- Expansion device of a small R134a circuit: about 8.8 g/s from 50 °C condensing to 7 °C evaporating. High side designed for 25 bar.
- Datum: its end inside the injector; x right, y back, z up. It leaves there toward the front, through a 2.6 mm hole whose mouth is 10 mm away.
- Other end: at (50, 30, 1.7), pointing back into a drier's socket, 2.6 mm across and 7 deep.
- Both joints are permanent and gas-tight.
- Room: x −5 to 60, 150 mm forward, 31.8 mm down to soft foam, 22 mm up to the cabinet's top.
- The compressor shakes the circuit slightly.
- 400 a year.

The flow and pressures call for a long, fine bore. I take copper tube of 2.5 by 0.5, so 1.5 mm in bore, and estimate a length of 1.87 m, to be proved on the first unit.

That length has to be stored between two ends 50 mm apart sideways. I wind it on a vertical axis at a radius of 25 mm. Ten and a half turns hold 10.5 × π × 50 = 1.65 m, and the odd half turn brings the tube out exactly 50 mm across, in line with the drier.

Heights work out the same way. The lead from the injector drops 29.8 mm through two bends of 10 mm radius, and the turns climb 31.5 mm at a pitch of 3, which gives the 1.7 mm difference. The lowest turn clears the foam by 31.8 − 29.8 − 1.25 = 0.75 mm.

The close pitch leaves 0.5 mm between turns, so they can be tied together against shaking. Straight ends enter both sockets.

The part in CadQuery (millimetres):

```python
"""Capillary. The origin is the cabinet's front left corner on the floor; the brief's datum, the end inside the injector, is at (253, 403, 501)."""

import cadquery as cq

SOCKET = 7
CAPILLARY = (2.5, 0.5)
DRIER_Y = 426
COIL_X = 148
COIL_Y = 279
COIL_R = 105
RISER_X = COIL_X + COIL_R
RISER_REACH = 125
RISER_TOP = 496
COIL_IN = (RISER_X, COIL_Y + RISER_REACH, RISER_TOP)
INJECTOR_ROOM = 10
CAPILLARY_R, CAPILLARY_PITCH, CAPILLARY_TURNS, CAPILLARY_BEND = 25, 3, 10.5, 10  # 1.87 m passes 8.8 g/s from 50 to 7 deg C
CAPILLARY_Y, CAPILLARY_Z, INJECTOR_Z = 320, 471.2, RISER_TOP + INJECTOR_ROOM / 2
CAPILLARY_LEAD = [(COIL_IN[1] - 1, INJECTOR_Z), (370, INJECTOR_Z), (370, CAPILLARY_Z), (CAPILLARY_Y, CAPILLARY_Z)]
DRIER_X, DRIER_Z = RISER_X + 2 * CAPILLARY_R, CAPILLARY_Z + CAPILLARY_TURNS * CAPILLARY_PITCH


def section(origin, d, wall):
    return cq.Workplane("XZ", origin=origin).circle(d / 2).circle(d / 2 - wall)


def wound(start, radius, pitch, turns, d, wall):
    """Turns of tube that leave start along -Y, in halves."""
    helix = cq.Wire.makeHelix(pitch, pitch / 2, radius)
    half = section((radius, 0, 0), d, wall).sweep(helix, isFrenet=True)
    x, y, z = start
    return cq.Workplane("XY").newObject(
        [
            half.rotate((0, 0, 0), (0, 0, 1), 180 * (i + 1)).translate((x + radius, y, z + i * pitch / 2)).val()
            for i in range(int(2 * turns))
        ]
    )


(y0, z0), (y1, z1), (y2, z2), (y3, z3) = CAPILLARY_LEAD
lead_path = (
    cq.Workplane("YZ", origin=(RISER_X, 0, 0))
    .moveTo(y0, z0)
    .lineTo(y1 + CAPILLARY_BEND, z1)
    .tangentArcPoint((y1, z1 - CAPILLARY_BEND), relative=False)
    .lineTo(y2, z2 + CAPILLARY_BEND)
    .tangentArcPoint((y2 - CAPILLARY_BEND, z2), relative=False)
    .lineTo(y3, z3)
    .wire()
)
lead = section((RISER_X, y0, z0), *CAPILLARY).sweep(lead_path)
coil = wound((RISER_X, y3, z3), CAPILLARY_R, CAPILLARY_PITCH, CAPILLARY_TURNS, *CAPILLARY)
drier_end = section((DRIER_X, CAPILLARY_Y, DRIER_Z), *CAPILLARY).extrude(-(DRIER_Y + SOCKET - CAPILLARY_Y))

result = lead.union(coil).union(drier_end)
```
